The valves on top of our moving placement head need a cover. Datum: z = 0 on the shelf they stand on, x = 0 in its middle, y = 0 on the nozzle row, y to the rear.

The shelf is 210 mm wide and 6 mm thick and begins at y 10. Each side edge has M3 threads at y 30 and 110, z -3. To be covered: valves and their block, x ±92, y -11 to 43, up to z 56, and a circuit board from y 55 to 125. Ten hoses leave downward at y 2. Two 6 mm tubes leave on the right at y 12 and 27, z 9, from fittings that end at x 103. Cables arrive from the rear and are clamped at y 176, which must stay reachable.

The lowest roof rail is 110 mm above the shelf. The head accelerates at 15 m/s² and the valves get warm. 400 a year.

Every gram here is accelerated, so the cover is 5052 aluminium, 1.52 mm thick. Its 0.073 m² weigh about 0.3 kg; steel would weigh almost three times that. At 400 a year it is laser-cut and folded, and 5052-H32 takes the bends.

It has a top, a front and two sides. The back is open at y 132, so cables run in and their clamp stays free. The bottom is open too, and the hoses drop between the front wall at y -22 and the shelf's edge.

The top is at z 69, about 11 mm over the valves inside. Ten slots, 5 x 36 mm, let their heat out at the front.

A 32 x 16 mm window in the right side takes the two tubes. The fittings end 2 mm inside the wall, so the cover drops over them and the tubes are pushed in afterwards. Four M3 screws through the sides hold it: at 15 m/s² they share only 4.5 N.

The part in build123d (millimetres):

```python
"""Head cover. The shelf's top, z = 0 in the brief, is at z = 1386 here; x and y are the same."""

import math
from build123d import *

X, Y, Z = Vector(1, 0, 0), Vector(0, 1, 0), Vector(0, 0, 1)
SIDES = (-1, 1)
CUT = Mode.SUBTRACT
CLEAR = {1.6: 1.8, 2: 2.4, 2.5: 2.9, 3: 3.4, 4: 4.5, 5: 5.5, 6: 6.6, 8: 9, 12: 13.5}
SKIN = 1.52
SPINDLES = 10
SPINDLE_PITCH = 16
SPINDLE_X = [(k - (SPINDLES - 1) / 2) * SPINDLE_PITCH for k in range(SPINDLES)]
HEAD_TOP_X = 105
HEAD_Z = (1010, 1380)
SHELF_T = 6
MANIFOLD = (184, 18)
GALLERIES = (12, 27)
HEAD_COVER, HEAD_COVER_SCREWS = (-22, 132, 1455), (30, 110)


def seat(at, way=Z, x_dir=None):
    """A place whose z axis points along way."""
    return Location(Plane(origin=at, z_dir=way, x_dir=x_dir or (Y if abs(Vector(way).X) > 0.9 else X)))


def rods(points, way, d, length, mode=Mode.ADD):
    with Locations(*(seat(p, way) for p in points)):
        Cylinder(d / 2, length, align=(Align.CENTER, Align.CENTER, Align.MIN), mode=mode)


def holes(points, way, d, depth):
    rods(points, way, d, depth, CUT)


def pads(plane, centres, size, r=0):
    """Rectangles of one size, with round corners if r is given."""
    with BuildSketch(plane) as sketch, Locations(*centres):
        RectangleRounded(*size[:2], r) if r else Rectangle(*size[:2])
    return sketch.sketch


def windows(plane, centres, size, r, depth=5):
    extrude(pads(plane, centres, size, r), amount=depth, both=True, mode=CUT)


def edges_of(face):
    """Start, direction, length and inward direction of each edge of a flat polygon."""
    pairs = list(zip(face, face[1:] + face[:1]))
    normal = sum((a.cross(b) for a, b in pairs), Vector()).normalized()
    return [(a, (b - a).normalized(), (b - a).length, normal.cross((b - a).normalized())) for a, b in pairs]


def overlap(first, second):
    """The stretch of the first edge that the second shares with it, or None."""
    a, along, length, _ = first
    ends = [second[0] - a, second[0] + second[1] * second[2] - a]
    low, high = max(min(e.dot(along) for e in ends), 0), min(max(e.dot(along) for e in ends), length)
    return (low, high) if high > low + 1 and all(e.cross(along).length < 1e-4 for e in ends) else None


def fold(faces, inward, t, r=None):
    """Folded sheet from the sharp polygons of one skin. The metal lies inward of the first; each further one is bent from an earlier one."""
    r = r or t
    sides = [edges_of([Vector(p) for p in face]) for face in faces]
    normals, backs, bends = [Vector(inward)], [[0] * len(face) for face in faces], []
    for k in range(1, len(faces)):
        j, a, b = next((j, a, b) for j in range(k) for a, e in enumerate(sides[j]) for b, f in enumerate(sides[k]) if overlap(e, f))
        out, on, n = -sides[j][a][3], sides[k][b][3], normals[j]
        angle = math.atan2(on.dot(n), on.dot(out))
        normals.append(n * math.cos(angle) - out * math.sin(angle))
        backs[j][a] = backs[k][b] = (r + t * (angle > 0)) * math.tan(abs(angle) / 2)
        bends.append((j, a, k, b, angle))
    flats = []
    for edges, back in zip(sides, backs):
        lines = [(start + inside * d, along, inside) for (start, along, _, inside), d in zip(edges, back)]
        flats.append([p + u * ((q - p).dot(m) / u.dot(m)) for (p, u, _), (q, _, m) in zip(lines[-1:] + lines, lines)])
    solids = [Solid.extrude(Face(Wire.make_polygon(flat)), n * t) for flat, n in zip(flats, normals)]
    for j, a, k, b, angle in bends:
        (start, along, length, inside), child, n = edges_of(flats[j])[a], edges_of(flats[k])[b], normals[j]
        reach = sorted((p - start).dot(along) for p in (child[0], child[0] + child[1] * child[2]))
        p, q = start + along * max(reach[0], 0), start + along * min(reach[1], length)
        axis = Axis(p + n * (r + t if angle > 0 else -r), n.cross(inside) * math.copysign(1, angle))
        solids.append(Solid.revolve(Face(Wire.make_polygon([p, q, q + n * t, p + n * t])), math.degrees(abs(angle)), axis))
    add(solids)


def band(path, width, axis="x"):
    """The polygons of a strip that follows a path, between two values along the axis."""
    lift = {"x": lambda w, p: (w, *p), "y": lambda w, p: (p[0], w, p[1]), "z": lambda w, p: (*p, w)}[axis]
    return [[lift(width[0], a), lift(width[1], a), lift(width[1], b), lift(width[0], b)] for a, b in zip(path, path[1:])]


def at_z(z, points):
    return [(x, y, z) for x, y in points]


SHELF_TOP = HEAD_Z[1] + SHELF_T

(front, back, top), half, foot = HEAD_COVER, HEAD_TOP_X + SKIN, HEAD_Z[1] - 3
with BuildPart() as part:
    sides = [band([(s * half, top), (s * half, foot)], (front + SKIN + 0.3, back), "y")[0] for s in SIDES]
    fold([at_z(top, [(-half, front), (half, front), (half, back), (-half, back)]), *sides, band([(front, top), (front, foot)], (-HEAD_TOP_X, HEAD_TOP_X))[0]], -Z, SKIN)
    windows(Plane.XZ.offset(-front), [(x, top - 32) for x in SPINDLE_X], (5, 36), 2.4, SKIN)
    windows(Plane.YZ.offset(half), [(sum(GALLERIES) / 2, SHELF_TOP + MANIFOLD[1] / 2 + 2)], (32, 16), 4, SKIN)
    holes([(-half, y, SHELF_TOP - SHELF_T / 2) for y in HEAD_COVER_SCREWS], X, CLEAR[3], 2 * half)

result = part.part
```
